- Rocker that joins a drive wheel to a front caster under an indoor robot. Datum: the wheel's axle; front is -y, up is z.
- Wheel: fixed 15 mm shaft, 25 mm long from its shoulder, with a flat 6 mm below centre. It is fitted from below and held by a cap with 6.6 mm holes at y ±13.5.
- Pivot: 12 mm pin at y -58, z -22, in two flanged bushes, 14 mm outside, 10 long.
- Caster: a pad with its top at z 3 and M6 threads at y -137 and -153; swivel at y -145, trail 16 mm.
- Chassis plate: 6 mm thick, top at z 1, cut away round the rocker from y -76 to 30 and ahead of y -116, with 3 mm buffers on it at y 44 and -102. They must stop the rocker at about -3.5 and +6 degrees.
- Loads: 72 N at the tyre, up to 150 N at the caster, 5 N m from the motor.
- 2,000 a year.

All the interfaces lie in one side view, so the link is a single outline milled from 24 mm thick 6061-T6. Axle seat and bush bore are cut in the same set-up, which keeps them parallel.

The axle seat is a 15 mm slot, open below, so the wheel drops out without spreading anything. The saddle beside it lies 0.5 mm above the shaft's flat, so the cap clamps the shaft and not the link. Its M6 threads are 14 mm deep, as aluminium needs.

The arm passes over the chassis plate. Its undersides, at z 10.5 behind and z 9 in front, leave 6.5 and 5 mm to the buffers, which sets the swing.

Toward the caster the arm is 17 mm deep at its thinnest. With the caster's wheel swung forward, 150 N acts 90 mm away: 13.5 N m, or 12 MPa in bending. Screw seats and clearances settle the size, not strength.

CAD program (build123d, mm):

```python
"""Swing link."""

import math
from build123d import *

Z = Vector(0, 0, 1)
SIDES = (1, -1)
CLEAR = {3: 3.4, 4: 4.5, 5: 5.5, 6: 6.6}  # clearance holes, ISO 273 medium
PITCH = {3: 0.5, 4: 0.7, 5: 0.8, 6: 1.0, 14: 1.0}  # coarse threads, but M14 fine
TAP_DRILL = {3: 2.5, 4: 3.3, 5: 4.2, 6: 5.0}


def mirrored(*points):
    """Each point and its twin on the other side."""
    return [(side * p[0], *p[1:]) for p in points for side in SIDES]


CHASSIS_Z = 65
WHEEL_D = 140
AXLE_D = 15
AXLE_Z = WHEEL_D / 2
LINK_W = 24
LINK_TOP = 26
LINK_UNDER = 9
LINK_TAIL = (52, 10.5)
SADDLE = (22, -5.5)
PIVOT_Y = -58
PIVOT_UP = -22
PIVOT_R = 13
BUSH = (14, 10, 20, 1)
CAP_T, CAP_SCREWS = 8, [(0, y) for y in (13.5, -13.5)]
CASTERS = mirrored((130, -145), (118, 150))
FRONT_CASTER = CASTERS[0]
NOSE_SCREWS = [(0, FRONT_CASTER[1] + y) for y in (8, -8)]


def holes(points, d):
    """Round holes in the open sketch."""
    with Locations(*points):
        Circle(d / 2, mode=Mode.SUBTRACT)


def rod(start, way, d, length, draft=0.0):
    """A pin, boss or bore from start along way; with draft it widens as it goes."""
    plane, d_end = Plane(start, z_dir=way), d + 2 * length * math.tan(math.radians(draft))
    return Solid.make_cone(d / 2, d_end / 2, length, plane) if draft else Solid.make_cylinder(d / 2, length, plane)


def cut(*solids):
    add(list(solids), mode=Mode.SUBTRACT, clean=False)


def shape(points, plane=Plane.XY):
    """A face through corners (u, v) or (u, v, radius)."""
    with BuildSketch() as sketch:
        Polygon(*[p[:2] for p in points], align=None)
        for u, v, r in (p for p in points if len(p) > 2):
            fillet(sketch.vertices().sort_by_distance((u, v))[0], r)
    face = sketch.face()
    return plane * (face if face.normal_at().Z > 0 else -face)


def tapped(start, way, m, depth):
    """A blind thread with its drilled run-out."""
    start, run = Vector(start), depth + 3 * PITCH[m]
    point = Solid.make_cone(TAP_DRILL[m] / 2, 0, TAP_DRILL[m] / 2 * math.tan(math.radians(20)), Plane(start + way * run, z_dir=way))
    return rod(start, way, m, depth).fuse(rod(start, way, TAP_DRILL[m], run), point).clean()


LINK_BOTTOM, LINK_NOSE = PIVOT_UP - PIVOT_R, (FRONT_CASTER[1] - 18, FRONT_CASTER[1] + 18, CHASSIS_Z + CAP_T - AXLE_Z)  # nose: from, to, underside
LINK_OUTLINE = [(LINK_TAIL[0], LINK_TOP, 8), (LINK_NOSE[0], LINK_TOP, 3), (LINK_NOSE[0], LINK_NOSE[2], 1), (*LINK_NOSE[1:], 2), (LINK_NOSE[1] + 8, LINK_UNDER, 7), (PIVOT_Y - PIVOT_R, LINK_UNDER, 7),
                (PIVOT_Y - PIVOT_R, LINK_BOTTOM, PIVOT_R), (PIVOT_Y + PIVOT_R / 2, LINK_BOTTOM, PIVOT_R), (-SADDLE[0] - 5, SADDLE[1], 7), (*SADDLE, 2), (SADDLE[0], LINK_TAIL[1], 7), (*LINK_TAIL, 2)]
CAP_THREAD = 14

with BuildPart() as link:
    with BuildSketch(Plane.YZ):
        add(shape(LINK_OUTLINE))
        holes([(PIVOT_Y, PIVOT_UP)], BUSH[0])
        with Locations((0, -AXLE_D / 2)):
            SlotOverall(2 * AXLE_D, AXLE_D, rotation=90, mode=Mode.SUBTRACT)
    extrude(amount=LINK_W / 2, both=True)
    cut(*(rod((x, y, LINK_TOP), -Z, CLEAR[6], LINK_TOP) for x, y in NOSE_SCREWS))
    cut(*(tapped((x, y, SADDLE[1]), Z, 6, CAP_THREAD) for x, y in CAP_SCREWS))
    chamfer([e for e in link.edges().filter_by(GeomType.CIRCLE) if e.is_closed and abs(e.radius - BUSH[0] / 2) < 0.01], 0.4)

result = link.part
```
